- Holds the mast of a satellite receiver with compass upright on a small aircraft's hub, and lets the user take the mast out by hand.
- Datum: the hub plate's top face, on the mast's axis.
- Hub plate: 2 mm thick, with two M3 through bolts 9 mm to each side of the axis. Their heads are 5.7 mm across and go in from above.
- Mast: 4 mm round rod. Its lower end stands 21 mm above the datum. A flat on one side, 6 mm long, is centred 30 mm above the datum.
- An M3 thumb screw bears on that flat, parallel to the line of the bolts, and fixes the compass's heading.
- Load: about 1.5 N sideways, 110 mm above the datum, in a rough landing.
- The compass must not be disturbed by magnetic material.
- Outdoors, dry. Quantity: one.

The load is small, at 1.5 × 110 = 165 N mm. What counts is a mast that stands straight and doesn't turn, next to a compass. That rules out plain steel, so I turn the foot from 6061-T6 bar, drill the cross holes, then tumble and anodise it.

The flange is 24 mm across and 3 mm thick. The boss is 11 mm across, which leaves about 0.6 mm beside the bolt heads. It is 37 mm high, so the mast sits 16 mm deep, four times its diameter, in a 4.1 mm bore with a small countersink to lead it in.

The thumb screw's thread goes through one wall of the boss at 30 mm. That wall is 3.4 mm thick, nearly seven turns of M3, which is enough for a screw tightened by hand. The screw presses the mast against the far side of the bore and takes up the 0.1 mm of play.

CAD program (CadQuery, mm):

```python
"""Mast foot."""

import cadquery as cq

M3 = 3
M3_CLEAR = 3.2
FOOT_D, FOOT_T, FOOT_BOSS_D, FOOT_H, FOOT_BORE, FOOT_BOLT, FOOT_SCREW_Z = 24, 3, 11, 37, 16, 9, 30
MAST_SEAT_D = 4.1
SIDES = (-1, 1)

boss = cq.Workplane("XY").circle(FOOT_BOSS_D / 2).extrude(FOOT_H)
foot = (
    cq.Workplane("XY")
    .circle(FOOT_D / 2)
    .extrude(FOOT_T)
    .union(boss)
    .faces(">Z")
    .edges()
    .chamfer(0.5)
    .faces(">Z")
    .workplane(origin=(0, 0, FOOT_H))
    .cskHole(MAST_SEAT_D, MAST_SEAT_D + 0.6, 90, depth=FOOT_BORE)
    .faces("<Z")
    .workplane(origin=(0, 0, 0))
    .pushPoints([(0, s * FOOT_BOLT) for s in SIDES])
    .hole(M3_CLEAR, FOOT_T)
)
screw = cq.Workplane("XZ", origin=(0, 0, FOOT_SCREW_Z)).circle(M3 / 2).extrude(FOOT_BOSS_D)

result = foot.cut(screw)
```
